- The metal heart of a drive divider. A plastic wall 3 mm thick, with tracks for six drives on each face, is moulded round it.
- Datum: mouth of the bays, underside of the shelf.
- Floor and top: sheets 1.2 mm thick, inner faces at 1.2 and 175.8 mm. Both have 3.2 mm holes, countersunk to 4.8 mm outside, 7.5 and 33 mm back. The core must tie the two sheets together and bond them electrically, with nothing standing proud.
- Carriers: row middles at 15.85, 44.55, 73.25, 103.75, 132.45 and 161.15 mm. Each latches in an opening 5.5 x 12.5 mm centred 7.5 mm back, and its earth springs wipe bare metal from 28 to 38 mm back. The plastic has two more openings in each row, 8.6 x 5.6 mm, centred 52 and 175 mm back; the core needs 8 x 5 mm there.
- A deck enters a slot 1.4 mm high at 88.5 mm, 48.2 mm deep.
- The top has a form 0.3 mm deep, 57.2 to 78.8 mm back.
- Load: 45 N of drives, plus the pull of their latches.
- The plastic needs about 1 mm on each side and must not peel.
- 60,000 a year.

A latch edge, an earth contact and a tie between two sheets all call for metal, so the core is one flat blank of galvanised steel. At 0.8 mm it leaves 1.1 mm of plastic on each side of the 3 mm wall. It runs from 0.3 to 184 mm back.

Two lugs, 3 mm wide, stand at each end. They are blanked straight and about 0.2 mm longer than the sheet is thick. Once floor and top are on, that excess is staked out into the countersinks and ends flush.

Each row has its latch window and, behind the stripe, an opening 103 x 20 mm. The two plastic skins join through this and through a 4 mm hole near the front, so they can't peel. The bars left between the large openings are 8.7 mm high or more. The front slot takes the deck, and a relief in the upper edge, 56 to 80 mm back, takes the top's form. It is 0.5 mm deep and leaves 0.2 mm under the form. A relief of 0.3 mm, just like the form, would leave no gap, and a form struck slightly deep would hold the top off the core. The plastic would do the same, so the divider's designer is asked to deepen its relief from 0.3 to 0.5 mm as well.

CAD program (FreeCAD, mm):

```python
"""Divider core. Steel heart of a divider: latch seats, earth stripe, and lugs that tie floor and top together.

The lugs are drawn as staked. On the blank they are straight, 3 wide and 1.4 long.
"""

import FreeCAD as App
import Part
from FreeCAD import Vector

SIDES = (1, -1)  # above and below the middle
HEIGHT = 177
T = 1.2
MID = HEIGHT / 2
RIB_T = 2
EDGE_RIB_T = 1.3
TIERS_Z = (T, MID + T / 2)  # on the floor and on the deck
TRACK = (MID - 1.5 * T - 2 * EDGE_RIB_T - 2 * RIB_T) / 3  # alike in all rows
ROWS_Z = [floor + EDGE_RIB_T + TRACK / 2 + k * (TRACK + RIB_T) for floor in TIERS_Z for k in range(3)]
WEB, RIB, CORE_T, CORE_Y = 3, 2, 0.8, 184
LATCH_WINDOW, LATCH_Y = (5.5, 12.5), 7.5
SQUARE_WINDOW, SQUARE_Y, REAR_SQUARE_Y = (8, 5), 52, 175
STRIPE = (28, 38)
STRIPE_Y = sum(STRIPE) / 2
LUGS_Y, LUG, LUG_HOLE, LUG_SEAT = (LATCH_Y, STRIPE_Y), 3, 3.2, 4.8  # the cores' lugs are staked flush into countersinks
BEADS = ((34.5, 9), (68, 21))
LONG_BEAD = (198, BEADS[1][1])
LONG_BEAD_H = 0.3
BEAD_NOTCH_H = LONG_BEAD_H + 0.2  # clears a form struck slightly deep
DECK_Y = (-8, 48)
DECK_SLOT = (MID - 0.7, MID + 0.7)

side, flare = -CORE_T / 2, (LUG_SEAT - LUG_HOLE) / 2


def windows(points, size, r):
    """Rectangles with rounded corners at points of the core's side, as deep as the core."""
    shapes = []
    for y, z in points:
        box = Part.makeBox(CORE_T, size[0], size[1], Vector(side, y - size[0] / 2, z - size[1] / 2))
        corners = [e for e in box.Edges if e.BoundBox.XLength > CORE_T / 2]
        shapes.append(box.makeFillet(r, corners))
    return shapes


def holes(points, diameter):
    return [Part.makeCylinder(diameter / 2, CORE_T, Vector(side, y, z), Vector(1, 0, 0)) for y, z in points]


def bead_notch():
    """Room in a divider's upper edge for the top's long form."""
    width, length = 2 * (WEB + RIB), LONG_BEAD[1] + 3
    return Part.makeBox(
        width,
        length,
        T + BEAD_NOTCH_H,
        Vector(-width / 2, BEADS[1][0] - length / 2, HEIGHT - T - BEAD_NOTCH_H),
    )


core = Part.makeBox(CORE_T, CORE_Y - 0.3, HEIGHT - 2 * T, Vector(side, 0.3, T))
core = core.cut(
    Part.makeBox(CORE_T, DECK_Y[1] + 0.2, DECK_SLOT[1] - DECK_SLOT[0], Vector(side, 0, DECK_SLOT[0]))
)

half = [(LUG / 2, T), (LUG / 2, flare), (LUG / 2 + flare, 0)]
lugs = []
for y in LUGS_Y:
    outline = [Vector(side, y + u, z) for u, z in half] + [Vector(side, y - u, z) for u, z in half[::-1]]
    lug = Part.Face(Part.makePolygon(outline + outline[:1])).extrude(Vector(CORE_T, 0, 0))
    lugs += [lug, lug.mirror(Vector(0, 0, MID), Vector(0, 0, 1))]
core = core.multiFuse(lugs)

cutters = [bead_notch()]
cutters += windows([(LATCH_Y, z) for z in ROWS_Z], LATCH_WINDOW, 0.5)
cutters += windows([(y, z) for y in (SQUARE_Y, REAR_SQUARE_Y) for z in ROWS_Z], SQUARE_WINDOW, 0.5)
cutters += holes([(18, z) for z in ROWS_Z], 4)  # the skins join through these
cutters += windows([((SQUARE_Y + REAR_SQUARE_Y) / 2, z) for z in ROWS_Z], (103, 20), 3)  # likewise
cutters += holes([(STRIPE_Y, MID + s * 68) for s in SIDES], 3)

result = core.cut(cutters).removeSplitter()
Part.show(result)
```
